This is the hollow trunk of a robot gripper, welded between an upper and a lower aluminium flange 230 mm apart. Six M10 cap screws on a 125 mm circle hold the upper flange and are tightened from inside. Guide bushes on the lower flange begin 101 mm from the centre, front and rear. A fitter must reach plugs just below the lower end through one side; the cover there has four M6 screws, 126 mm apart across and 108 in height, centred 157 mm above the lower end. In the opposite side an M12 × 1 switch sits 60 mm off centre and 15 above that end. Peak turning torque is 450 N m with a 50 kg load. Eight a year.

Access decides the section. The M10 heads reach 70.5 mm from the centre, and a 150 mm tube with 8 mm walls has only 67 inside. The bushes start at 101 mm. A 180 mm square tube with 8 mm walls fits between: 82 mm inside and 90 outside.

Strength is no issue. At 450 N m the closed tube's shear is about 1 MPa, so it can afford an opening. I choose 6061-T6, sawn to 230 mm, because it is light at the end of the arm and welds to its flanges.

The hand opening is 112 mm wide and 84 high, milled with 20 mm corner radii. The four M6 threads lie outside it in the 8 mm wall. The switch's thread goes through the opposite wall, clear of the tube's rounded corner. Body and flanges are anodised together after welding.

The model, in CadQuery:

```python
"""Gripper body. x points up from the middle of its length, so the lower end is x = -115; a hand reaches the plugs through the opening in its +z wall."""

import cadquery as cq
from math import cos, radians, sin


def row(count, pitch, middle=0):
    return [middle + (k - (count - 1) / 2) * pitch for k in range(count)]


def grid(xs, ys):
    return [(x, y) for x in xs for y in ys]


def corners(dx, dy, x=0, y=0):
    return grid(row(2, dx, x), row(2, dy, y))


def circle(d, count, start=45, x=0, y=0):
    return [(x + d / 2 * cos(a), y + d / 2 * sin(a)) for a in (radians(start + 360 * k / count) for k in range(count))]


HEAD_LOW = 2070
REDUCER = dict(d=181, rim=20, body=148, length=50, spigot=100, drum=120, face=65, bore=36, sleeve=56, ratio=36)
TOOL_Z = HEAD_LOW - REDUCER["face"]
BODY, BODY_LID, BODY_LOW = (180, 180, 8), (205, 205, 20), 1755
BODY_LENGTH = TOOL_Z - BODY_LID[2] - BODY_LOW
BODY_Z = BODY_LOW + BODY_LENGTH / 2
GAUGE_Z = 1912
HAND_HOLE = (84, 112, 20)
BODY_COVER_SCREWS = corners(126, 108)
GUIDE_PINS = corners(120, 256)
GUIDE_CAP = (40, 9, 14)
BALL_BUSH = dict(d=32, length=80, flange=54, thick=8, screws=circle(43, 4), sink=5.1)
TOUCH_SWITCH = (GUIDE_PINS[2][0], BODY_LOW + BALL_BUSH["thick"] + GUIDE_CAP[2] / 2)  # it faces a shaft's cap, and opens when that has risen by 7


def drill(part, points, d, face, depth):
    """Plain holes in the part, down from a height."""
    return part.cut(cq.Workplane("XY").workplane(offset=face).pushPoints(points).circle(d / 2).extrude(-depth))


def tube(section, length, *patterns):
    """A box section along x, with patterns of holes in its +z wall."""
    width, height, wall = section
    bore = cq.Workplane("XY").box(length, width - 2 * wall, height - 2 * wall).edges("|X").fillet(wall)
    part = cq.Workplane("XY").box(length, width, height).edges("|X").fillet(2 * wall).cut(bore)
    for points, d in patterns:
        part = drill(part, points, d, height / 2, wall)
    return part


part = tube(BODY, BODY_LENGTH, ([(GAUGE_Z - BODY_Z + y, x) for x, y in BODY_COVER_SCREWS], 6))
hand_hole = (
    cq.Workplane("XY", origin=(GAUGE_Z - BODY_Z, 0, BODY[1] / 2))
    .rect(HAND_HOLE[0], HAND_HOLE[1])
    .extrude(-BODY[2])
    .edges("|Z")
    .fillet(HAND_HOLE[2])
)
part = part.cut(hand_hole)
part = drill(part, [(TOUCH_SWITCH[1] - BODY_Z, TOUCH_SWITCH[0])], 12, BODY[2] - BODY[1] / 2, BODY[2])

result = part
```
